- Closes the left half of a feeder cabinet's top around a round powder bowl, and sheds wash water.
- Datum: the bowl's axis at floor level, x right, y to the rear.
- Cabinet: left wall at x = -265, front at y = -100, rear at y = 235, top edge at z = 848.
- Gaps in that edge let the cover's inner walls through: at the front it is cut down to z = 827 or lower from x = -192.5 to 178, at the rear to z = 829 from x = -12 to 12.
- The cabinet's rivet holes for this cover are 4.1 wide at z = 839: two in the left wall at y = -45 and 180, one in the rear wall at x = -100.
- Bowl's outside: radius 150 at z = 785, 179 at 856, 245 at 939. A lip seal will bridge a gap of up to 15 at z = 848.
- A matching right cover meets this one at x = 0 behind the bowl; a foam strip fills the joint.
- A door in front of the cabinet reaches up to z = 827 beside the bowl.
- A clamp band round the bowl starts at z = 962.
- Hosing, ammonia, the odd knock. 800 a year.

Water must run off and the bowl must drop in freely, so the cover is an arched shell with a round bite out of it. The roof rises from 857 at front and rear to 929 in the middle, so water runs off both ways.

Black ABS is vacuum formed into a hollow tool, which shapes the visible outside. At 800 a year that tool is far cheaper than an injection mould of this size. The process asks for 1.5° of draft and rounded edges, here 6 outside. The wall is 2.4.

The skirt comes down to 830 and laps the cabinet's top by 18, with 0.5 of play at the edge. Three rivet holes sit in that lap. The bite has a radius of 190 at z = 864 and then follows the bowl's flare about 4 away. At the cabinet's top edge the end wall stops 1.5 short of the middle, which leaves a 3 mm joint for the foam.

CAD program (build123d, mm):

```python
"""Left shoulder cover."""

import math
from build123d import *

PX, NX, PY, NY, PZ, NZ = (Vector(v) for v in ((1, 0, 0), (-1, 0, 0), (0, 1, 0), (0, -1, 0), (0, 0, 1), (0, 0, -1)))
CUT = Mode.SUBTRACT
RIVET_HOLE = 4.1
LEFT, RIGHT, FRONT, REAR = -265, 295, -100, 235
EAVES = 830
TOP = 848
COVER_WALL, COVER_PLAY, COVER_EDGE, DRAFT = 2.4, 0.5, 6, 1.5
LEAN = math.tan(math.radians(DRAFT))  # of the vacuum-formed pieces
COVER_CORNER, COVER_CROWN, COVER_SPLIT = 857, 929, 1.5
SCALLOP_R, SCALLOP_Z = 190, 864
BOWL_KNEE = (179, 856)
BOWL_SHOULDER = (245, 939)


def at(point, way=PZ, x=None):
    """The place whose z axis points along way."""
    return Location(Plane(origin=point, x_dir=x, z_dir=way))


def spots(way, *points):
    """Seats of fasteners: a point on the face under the head, and the way out of that face."""
    return [(Vector(p), way) for p in points]


COVER_OUT = COVER_WALL + COVER_PLAY
COVER_RIVET_Z = (EAVES + TOP) / 2
COVER_SEAT = COVER_OUT + 0.3  # on the drafted skirt
COVER_RIVETS = [seat for x, out in ((LEFT, NX), (RIGHT, PX)) for seat in
                spots(out, *(Vector(x, y, COVER_RIVET_Z) + out * COVER_SEAT for y in (-45, 180))) + spots(PY, (out.X * 100, REAR + COVER_SEAT, COVER_RIVET_Z))]


def rod(point, way, d, length, mode=Mode.ADD):
    with Locations(at(point, way)):
        Cylinder(d / 2, length, align=(Align.CENTER, Align.CENTER, Align.MIN), mode=mode)


def holes(seats, d, reach=10):
    with Locations(*(at(p, way) for p, way in seats)):
        Cylinder(d / 2, 2 * reach, mode=CUT)


def outline(points):
    """A polygon; a third number rounds that corner."""
    with BuildSketch() as sketch:
        Polygon(*(p[:2] for p in points), align=None)
        for p in points:
            if len(p) > 2 and p[2]:
                fillet(sketch.vertices().sort_by_distance((p[0], p[1], 0))[0], p[2])
    return sketch.sketch


BOWL_FLARE = (BOWL_SHOULDER[0] - BOWL_KNEE[0]) / (BOWL_SHOULDER[1] - BOWL_KNEE[1])


def cover_body(side, inset, low=EAVES):
    """The cover as a solid, less inset on all faces but its open underside."""
    half, mid, rise = (REAR - FRONT) / 2 + COVER_OUT, (FRONT + REAR) / 2, COVER_CROWN - COVER_CORNER
    arch = (half ** 2 + rise ** 2) / (2 * rise)
    outer, inner = (RIGHT if side > 0 else LEFT) + side * (COVER_OUT - inset), side * (COVER_SPLIT + inset)
    knee = SCALLOP_Z - inset * math.tan(math.atan(BOWL_FLARE) / 2)
    r, flare = SCALLOP_R + inset, 2 * LEAN * (TOP - low)
    scallop = outline([(0, low - 1), (r - LEAN * (knee - low + 1), low - 1), (r, knee, 12 + inset), (r + 80 * BOWL_FLARE, knee + 80), (0, knee + 80)])
    with BuildPart() as body:
        with BuildSketch(Plane.XY.offset(low)):
            with Locations(((outer + inner) / 2, mid)):
                Rectangle(abs(outer - inner) + flare, 2 * (half - inset) + flare)
        extrude(amount=COVER_CROWN + 5 - low, taper=DRAFT)
        rod((-400, mid, COVER_CROWN - arch), PX, 2 * (arch - inset), 800, Mode.INTERSECT)
        revolve(Plane(origin=(0, 0, 0), x_dir=NY, z_dir=NX) * scallop, Axis.Z, mode=CUT)  # clears the bowl
        level = [e for e in body.edges().filter_by(GeomType.CIRCLE) if e.bounding_box().size.Z < 0.01]
        fillet([e for e in body.edges() if e.bounding_box().max.Z > low + 1 and e not in level], COVER_EDGE - inset)
    return body.part


side = -1
rivets = COVER_RIVETS[:3]

with BuildPart() as shell:
    add(cover_body(side, 0))
    add(cover_body(side, COVER_WALL, EAVES - 1), mode=CUT)
    holes(rivets, RIVET_HOLE, 5)

result = shell.part
```
